A robot's rivet gun is loaded by a small cylinder that swings each rivet from a feed tube to the nose. The piece wanted here carries cylinder and tube under the tool's frame.

Seen from above, from the cylinder's axis (x, y):
- Frame foot above: a flat strip from y −62 to −50, with M5 threads at (−85, −56) and (−30, −56).
- Cylinder below: 36 square, M5 threads at (−12, 12) and (6, −12), 4 mm pin holes at (12, 12) and (−12, −12).
- Feed tube: Ø16, upright, at (−90, −15), its lower end 133 below the foot's underside.
- Gun: Ø48 at (15, −90). Five thin leads rise between (9, −44) and (17, −36).
- The rivet's 2.7 mandrel must enter a 2.9 hole with a 0.8 chamfer, also after the cylinder is changed.
- The swing gives 0.6 N m; the cylinder's lifting force closes within itself.
- Every gram counts against the arm's payload. 60 a year.

What matters is position: foot, cylinder and feed tube must keep their places to a few tenths. One flat plate does that best, with every hole in the same piece. I take 6061 aluminium, 10 thick. It is light, and it gives the pins enough length to stand square. The outline is laser-cut; the holes are drilled, and those for pins reamed.

Screws in 5.5 clearance holes only clamp. Two 4 mm dowels, 56 apart, locate the plate on the foot, and their holes are reamed through both pieces. The cylinder sits on one round and one diamond pin, so a new one returns to the same place without binding.

The feed tube is glued into a 16.2 hole. The 0.2 of play over a length of 10 would let its lower end, 123 below the plate, stray by about 2.5, so a jig must hold the tube upright and in place until the glue has set. The outline follows the foot, tapers from the cylinder toward the tube to save weight, and has its corner toward the gun cut off at 45°. The five leads pass there with about 6 to spare.

The model, in CadQuery:

```python
"""Presenter shelf, under the tool's frame (the spine). Z is up, and the underside of the frame's foot is z = -40; the cylinder's axis, PIVOT, is at x 165, y 12."""

import cadquery as cq

M5_CLEARANCE = 5.5

SPINE_OUT = -50
SPINE_IN = -38
SPINE_HALF = 40
SPINE_Y = (SPINE_OUT + SPINE_IN) / 2
SPINE_FOOT_SCREWS = [(80, SPINE_Y), (135, SPINE_Y)]
SHELF_DOWELS = [(66, SPINE_Y), (122, SPINE_Y)]  # locate the shelf on the foot
GUN = (180, -78)
PIVOT = (165, 12)
NEST = (PIVOT[0] + GUN[1] - PIVOT[1], PIVOT[1] - GUN[0] + PIVOT[0])  # the feed tube's place, a quarter turn from the gun about the cylinder's axis
SHELF_LOW = -50
SWING_SCREWS = [(PIVOT[0] - 12, PIVOT[1] + 12), (PIVOT[0] + 6, PIVOT[1] - 12)]
SWING_DOWELS = [(PIVOT[0] + 12, PIVOT[1] + 12), (PIVOT[0] - 12, PIVOT[1] - 12)]
FEED_SEAT = 16.2

result = (
    cq.Workplane("XY", origin=(0, 0, SHELF_LOW))
    .polyline([(58, SPINE_OUT), (146, SPINE_OUT), (182, -14), (182, 32), (140, 32), (58, 12)])
    .close()
    .extrude(-SPINE_HALF - SHELF_LOW)
    .edges("|Z")
    .fillet(4)
    .faces(">Z")
    .workplane(origin=(0, 0, 0))
    .pushPoints(SPINE_FOOT_SCREWS + SWING_SCREWS)
    .hole(M5_CLEARANCE)
    .pushPoints(SHELF_DOWELS + SWING_DOWELS)
    .hole(4)
    .pushPoints([NEST])
    .hole(FEED_SEAT)
)
```
